Operators pull the magnetic front plate off a dispensing pump by two small grips, several times a shift. Each grip stands on the plate's front face over an M3 thread that runs through the 3 mm plate, 4.25 mm in from its side edge, which is bevelled 0.8 mm at the front; nothing may overhang that edge, and behind the plate only the screw's tip may stick out, into a hole 3.3 mm wide and 1 mm deep in the pump's head. The straight pull is estimated at 42 N and may all come on one grip, the surface is wiped with 70 % ethanol, and 600 are needed a year.

A grip this small, at 600 a year, is quickest turned from bar. Stainless 303 cuts freely and, passivated, stands the ethanol.

An M3 × 8 cap screw holds it from the front. The post is 8 mm long with a seat 3 mm deep, so the screw's 3 mm head lies flush and 5 mm of post stays under it. That leaves 3 mm of screw, which fills the plate's thread and ends level with its back; a screw may be 0.29 mm over length, which the hole in the head takes. At 42 N the screw sees 42 / 5.03 = 8 MPa.

The 3.2 mm hole centres the post on the screw's shank. The seat is 5.9 mm for a 5.5 mm head, so the head does not touch its side first. An outside diameter of 7.5 mm leaves 0.8 mm of wall round the seat and keeps the post 0.5 mm inside the plate's edge. The front rim is chamfered 0.3 mm for the fingers.

A plain post would be too smooth for its pull. With a friction of 0.4 between skin and steel, 42 N on one grip would take a pinch of 42 / (2 × 0.4) = 53 N, about all that many hands can give. So the post has a waist 5.5 mm in diameter from the foot up to 4 mm, widening at 45° to the full 7.5 mm at 5 mm, and the fingertips pull behind a 1 mm lip. On the slope each newton of a finger's pinch pulls with (1 + 0.4) / (1 - 0.4) = 2.33 N. With half the pinch there and half on the waist, 42 N takes 42 / (2.33 + 0.4) = 15 N.

The waist leaves 1.15 mm of wall round the hole, and 0.57 mm between the slope and the corner of the seat, where 42 N makes less than 4 MPa. The foot stands 0.7 mm clear of the bevel, over which a 7.5 mm foot would reach by 0.3 mm.

The model, in OpenSCAD:

```openscad
// Post.

$fn = 96;

POST_D = 7.5;
POST_L = 8;
POST_HOLE = 3.2;  // ISO 273 fine, so that the shank centres the screw's head in its seat
POST_SEAT_D = 5.9;
POST_WAIST_D = 5.5;  // the fingertips pull behind the lip above it
POST_WAIST_L = 4;

r = POST_D / 2;
hole = POST_HOLE / 2;
seat = POST_SEAT_D / 2;
waist = POST_WAIST_D / 2;

// A round piece from its (radius, z) outline.
module turned(outline) {
    rotate_extrude() polygon(outline);
}

turned([
    [hole, 0],
    [waist, 0],
    [waist, POST_WAIST_L],
    [r, POST_WAIST_L + r - waist],  // 45 degrees
    [r, POST_L - 0.3],
    [r - 0.3, POST_L],
    [seat, POST_L],
    [seat, POST_L - 3],
    [hole, POST_L - 3]
]);
```
